Four of these hold a motor's front shield, housing and rear shield together, 20,000 a year. All stations are measured from the flange face towards the rear.

- It goes in from the front through an 11 mm flange hole, when both shields are already in place.
- Front: an M5 nut, 4.7 mm high, on a 1 mm washer that lies on a 10.5 mm spot face at 52.2 mm, in an open corner. Flange bolts need the room in front of 44 mm.
- Between: a 5.5 mm hole to 62 mm, then a 6.5 mm channel to 246 mm.
- Rear: an M5 thread in aluminium from 338 mm, behind a funnel 9 mm wide. Another screw comes from the rear as far as 350.2 mm.
- Clamping force 5 kN cold; shocks add 0.6 kN. The aluminium between the ends may warm by 90 K.

Heat decides the strength. Over the 286 mm between nut seat and rear thread, aluminium outgrows steel by 286 x 90 x 11.5 x 10⁻⁶ = 0.3 mm. That stretches a 5 mm shank by 0.1% and adds about 4.2 kN. With 5 kN of preload and 0.6 kN from shocks, the thread's 14.2 mm² sees 690 MPa. Class 8.8 yields at 640 MPa, so the rod is 23MnB4, hardened and tempered to 10.9.

It is a straight 303 mm length of 5 mm wire, cut on a wire-forming machine, with 10 mm of thread die-cut on each end. It reaches from 45 to 348 mm, which leaves the flange bolts their room and 2.2 mm to the screw behind. The rear thread ends where the shield's thread begins, so the rod stops there by itself.

Nothing but the front end can be reached, so that end has a 2.5 mm hexagon socket, 2.5 mm deep. Chamfers of 0.5 mm help both ends to start.

The part in CadQuery (millimetres):

```python
"""Tie rod. Goes in through its flange hole when both shields are home.

z = 0 is its front end, 45 mm behind the flange face, and z runs to the rear.
"""

import math
import cadquery as cq

LEAD_IN = 0.5
ROD_D = 5
ROD_LENGTH = 303
ROD_SOCKET = (2.5, 2.5, 3.5)  # for a hexagon key, in its front end: across flats, depth, drilled depth
DRILL_POINT = 140


def slope(angle):
    return math.tan(math.radians(angle))


def plain_hole(d, depth):
    """A blind hole that enters at z = 0 and runs to -z, with the drill's point under its depth."""
    return (
        cq.Workplane("XZ")
        .polyline([(0, 0), (d / 2, 0), (d / 2, -depth), (0, -depth - d / 2 / slope(DRILL_POINT / 2))])
        .close()
        .revolve(360, (0, 0, 0), (0, 1, 0))
    )


flats, depth, drilled = ROD_SOCKET
rod = cq.Workplane("XY").circle(ROD_D / 2).extrude(ROD_LENGTH).edges("%CIRCLE").chamfer(LEAD_IN)
rod = rod.cut(plain_hole(flats, drilled).rotate((0, 0, 0), (1, 0, 0), 180))
rod = rod.cut(cq.Workplane("XY").polygon(6, flats / math.cos(math.radians(30))).extrude(depth))

result = rod
```
